This lid closes the equipment hatch of a small survey boat against rain, spray and short immersion (IP67), and 300 are needed a year. Measured from the middle of the coaming's aft edge, 17 mm below its flat top, the coaming has half widths of 130 mm from 0 to 155 mm forward, 116 mm at 338 and 73 mm at 403, with rounded corners and a blunt nose at 413; its sides lean in by 7 degrees. Four M6 wing knobs with 13 mm hubs screw into the coaming 116 mm either side at 46 mm forward and 103 mm either side at 313 mm, and must draw down a flat sealing plate, bonded inside the lid, whose upper face lies 5.5 mm above the coaming's top.

The lid has to shed water, lap over the coaming and pass the knobs' pull straight into the sealing plate. At 300 a year I form it from ABS sheet on a one-sided tool, with a 2.5 mm wall, then trim and drill it.

The skirt follows the coaming with 2.5 mm of room and hangs 17 mm below its top, so spray can't reach the seal directly. It leans like the coaming, which also lets the part off the tool. The top is a crown of 1,000 mm radius: it drains, is stiffer than a flat sheet, and leaves up to 8 mm over the plate for a stiffening core.

At each knob the crown sinks to a flat 16 mm across, enough for the 13 mm hub. The underside of that flat lies exactly on the plate, so tightening a knob doesn't bend the crown. The 7 mm holes leave 1 mm for the forming and drilling errors of two large shells.

The model, in CadQuery:

```python
"""Hatch lid, in the boat's own frame: x runs to starboard, y forward, z up.
The brief's datum, the middle of the coaming's aft edge 17 mm below its top, lies at (0, 145, 265)."""

import math
import cadquery as cq

WALL = 2.5
LID = [(135, 140, 38), (135, 300, 1200), (121, 485, 150), (76, 553, 36), (0, 567, 240)]
LID_LEAN = 0.12
LID_FOOT, LID_TOP, LID_CROWN_R, LID_SEAT = 265, 298, 1000, 290
KNOBS = [(s * x, y) for x, y in ((116, 191), (103, 458)) for s in (-1, 1)]


def around(items):
    """Each item between its neighbours in the ring."""
    return zip(items[-1:] + items[:-1], items, items[1:] + items[:1])


def shifted(before, corner, after, move):
    """Where a corner goes when the sides that meet in it move to their left."""
    a, b = (corner - before).normalized(), (after - corner).normalized()
    return corner + cq.Vector(0, 0, 1).cross(a + b) * (move / (1 + a.dot(b)))


def bends(half, z, inset=0.0, flare=0.0):
    """An outline at height z that is symmetric about x = 0, moved in: the start, middle and end of the arc at each corner, anticlockwise."""
    ring = [*half, *((-x, y, r) for x, y, r in half[::-1] if x)]
    corners = [cq.Vector(x, y, z) for x, y, _ in ring]
    points = [shifted(*three, inset + flare) for three in around(corners)]
    arcs = []
    for (before, corner, after), (*_, radius) in zip(around(points), ring):
        a, b = (corner - before).normalized(), (after - corner).normalized()
        radius, angle = radius - inset, a.getAngle(b) / 2
        reach = radius * math.tan(angle)
        middle = corner + (b - a).normalized() * (radius * (1 / math.cos(angle) - 1))
        arcs.append((corner - a * reach, middle, corner + b * reach))
    return arcs


def plan(half, z, inset=0.0, flare=0.0):
    """That outline as a wire at height z."""
    arcs = bends(half, z, inset, flare)
    edges = []
    for last, arc in zip(arcs[-1:] + arcs[:-1], arcs):
        edges += [cq.Edge.makeLine(last[2], arc[0]), cq.Edge.makeThreePointArc(*arc)]
    return cq.Wire.assembleEdges(edges)


def flared(half, low, high, level, lean, inset=0.0):
    """An upright body that has that outline at height level. Each side leans in by its share of the height (out, if negative)."""
    outlines = [
        plan(half, z, inset, (z - level) * lean + inset * (math.hypot(1, lean) - 1))
        for z in (low, high)
    ]
    return cq.Solid.makeLoft(outlines, True)


def lid_body(wall):
    skirt = flared(LID, LID_FOOT - 10, LID_TOP + 5, LID_FOOT, LID_LEAN, wall)
    seats = (
        cq.Workplane("XY", origin=(0, 0, LID_SEAT - wall))
        .pushPoints(KNOBS)
        .eachpoint(cq.Solid.makeCone(8 + wall / 3, 18 + wall / 3, 7))
    )
    return (
        cq.Workplane("XZ")
        .center(0, LID_TOP - LID_CROWN_R)
        .circle(LID_CROWN_R - wall)
        .extrude(-600)
        .intersect(cq.Workplane(obj=skirt))
        .faces(">Z")
        .edges()
        .fillet(4 - wall)
        .cut(seats)
    )


def make_hatch_lid():
    outside, room = lid_body(0), lid_body(WALL)
    below = cq.Workplane("XY", origin=(0, 350, LID_FOOT - 20)).box(400, 600, 20, centered=(True, True, False))
    return (
        outside.cut(below)
        .cut(room)
        .copyWorkplane(cq.Workplane("XY", origin=(0, 0, LID_TOP)))
        .pushPoints(KNOBS)
        .hole(7)
    )


result = make_hatch_lid()
```
